Design the support for a small 2D lidar at the very front of a pavement robot.

- Datum: the lidar's axis at the level of its foot, 146 mm above the ground.
- Lidar: 130 g, foot 52 x 52 mm, four M3 threads on a 40 x 40 mm square. Its window starts 23 mm above the foot and must see ahead and to both sides.
- Its lead leaves downward at the axis, with a network plug (RJ45) already fitted.
- Behind it runs a 20 x 20 mm slotted crossbar. The bar's front face is 37 mm behind the axis and its top 13 mm below the foot. It takes M5 slot nuts.
- Nothing may hang lower than 100 mm above the ground.
- Load: 270 N straight back, if the robot drives against a post.
- Rain, splash and grit.
- Quantity: one a year.

For a single shelf with rounded edges and a hollow underside, printing in PA12 powder needs no tool, and the nylon takes knocks.

The body is 96 mm wide and 26 mm deep, and lies wholly below the lidar's foot, so it hides nothing. Its back stands flat against the bar's front face. A blow goes straight into the bar over 96 x 6 mm above the bar's slot, which is 270 / 576 = 0.5 MPa, and not through the screws. A 6 mm tongue lies on top of the bar, with two 5.5 mm holes at ±38 mm.

From below it is hollowed to a 5 mm roof, with walls of 10 to 14 mm. The lidar's M3 screws go up through the roof, and a 20 mm hole lets the plug through. The front corners have a 20 mm radius and the edges 9 mm, as this is what touches people first. The underside is 120 mm above the ground.

The part in CadQuery (millimetres):

```python
"""Lidar shelf. About the low lidar's foot; its tongue lies on the front bar."""

import cadquery as cq

CLEAR = {3: 3.4, 4: 4.5, 5: 5.5, 8: 9}  # ISO 273 medium
BAR = 20
HALF = BAR / 2
BASE_Z = 123
NOSE_Y = -165
PLATE = 6
LOW_LIDAR_Y, LOW_SHELF_Z, LOW_SHELF_W, LOW_SHELF_FROM, LOW_BOLTS, LOW_FEET = -212, 146, 96, -250, 20, 38
PLUG_HOLE = 20

LOW_SEAT = BASE_Z + HALF - LOW_SHELF_Z

front, back = LOW_SHELF_FROM - LOW_LIDAR_Y, NOSE_Y - HALF - LOW_LIDAR_Y

tongue = (
    cq.Workplane("XY")
    .box(2 * (LOW_FEET + 8), BAR + 12, PLATE, centered=(True, False, False))
    .translate((0, back - 12, LOW_SEAT))
)

shelf = (
    cq.Workplane("XY")
    .box(LOW_SHELF_W, back - front, 26, centered=(True, False, False))
    .translate((0, front, -26))
    .edges("|Z and <Y")
    .fillet(20)
    .faces("<Z or >Z")
    .edges("not >Y")
    .fillet(9)
    .union(tongue)
)

# hollow from below
hollow = cq.Workplane("XY", origin=(0, 0, -5)).rect(68, 54).extrude(-30).edges("|Z").fillet(10)
shelf = shelf.cut(hollow)

shelf = (
    shelf.copyWorkplane(cq.Workplane("XY"))
    .rarray(2 * LOW_BOLTS, 2 * LOW_BOLTS, 2, 2)
    .circle(CLEAR[3] / 2)
    .cutBlind(-5)
    .copyWorkplane(cq.Workplane("XY"))
    .circle(PLUG_HOLE / 2)
    .cutBlind(-5)
    .copyWorkplane(cq.Workplane("XY", origin=(0, 0, LOW_SEAT)))
    .pushPoints([(side * LOW_FEET, back + HALF) for side in (-1, 1)])
    .circle(CLEAR[5] / 2)
    .cutBlind(PLATE)
)

result = shelf
```
